A server cabinet needs a top cover that lets warm air out and cables in. It drops into a 510 × 910 mm opening and rests on ledges that leave 468 × 868 clear, 1.2 mm below the frame's top. Four M6 threads wait at 236 either side of the centre and 436 to front and rear. The bolted frame can be a little out of square. Two bought brush entries hang beneath, centred 372 to front and rear: each is 380 × 76 with a rim of 343 × 59 that must line its cable opening, and two M4 fixings 364 apart. Air openings stay under 12 mm wide and should accept M6 cage nuts, which need 9.5 mm square holes. The cover carries only itself and the brushes, indoors. Volume is 3,000 a year.

Ledges support all four edges and nothing is stored on top, so a flat sheet will do. I use S235 at 1.2 mm, which finishes flush with the frame, punched and powder coated. With no folds it needs no press brake time.

The sheet is 508 × 908, 1 mm smaller on each side than its opening, and the corner holes are 7.5 for M6. Both allow for a frame slightly out of square.

The vents are 9.5 square, the size that cage nuts need and below the 12 limit. Two fields of 9 × 21 give 378 vents and 341 cm². Steel at least 5 mm wide remains between them. The fields end at 235 from the middle, clear of the brush frames, which begin at 334.

Each cable opening is 344 × 60, half a millimetre clear of the brush's rim all round, with 4 mm holes for pressed-in studs beside it. Ten 4.5 mm holes are for fans.

The part in CadQuery (millimetres):

```python
"""Roof."""

import cadquery as cq

WIDTH = 600
DEPTH = 1000
M4_HOLE = 4.5
MEMBER_W = 45
COVER_T = 1.2
BOSS_AT = 64
SQUARE = 9.5
COVER_PLAY, COVER_HOLE = 1, 7.5  # a side, and round an M6 screw: room for the bolted frame's scatter
COVER_W, COVER_L = WIDTH - 2 * (MEMBER_W + COVER_PLAY), DEPTH - 2 * (MEMBER_W + COVER_PLAY)
BOSS_X, BOSS_Y = WIDTH / 2 - BOSS_AT, DEPTH / 2 - BOSS_AT
VENT_X, VENT_PITCH, VENT_COUNT = 103, (14.5, 23), (9, 21)
FAN_HOLES = [(x, y) for x in (-208, 208) for y in (-160, 0, 160)] + [(0, y) for y in (-225, -75, 75, 225)]
CABLE_SLOT, CABLE_Y = (344, 60), 372
BRUSH_STUD = 182

roof = (
    cq.Workplane("XY")
    .rect(COVER_W, COVER_L)
    .pushPoints([(0, -CABLE_Y), (0, CABLE_Y)])
    .rect(*CABLE_SLOT)
    .rarray(2 * BRUSH_STUD, 2 * CABLE_Y, 2, 2)
    .circle(2)
    .rarray(2 * BOSS_X, 2 * BOSS_Y, 2, 2)
    .circle(COVER_HOLE / 2)
    .pushPoints(FAN_HOLES)
    .circle(M4_HOLE / 2)
    .extrude(COVER_T)
)
for x in (-VENT_X, VENT_X):
    vents = (
        cq.Workplane("XY", origin=(x, 0, 0))
        .rarray(*VENT_PITCH, *VENT_COUNT)
        .rect(SQUARE, SQUARE)
        .extrude(2 * COVER_T, both=True)
    )
    roof = roof.cut(vents)  # the vents take M6 cage nuts

result = roof
```
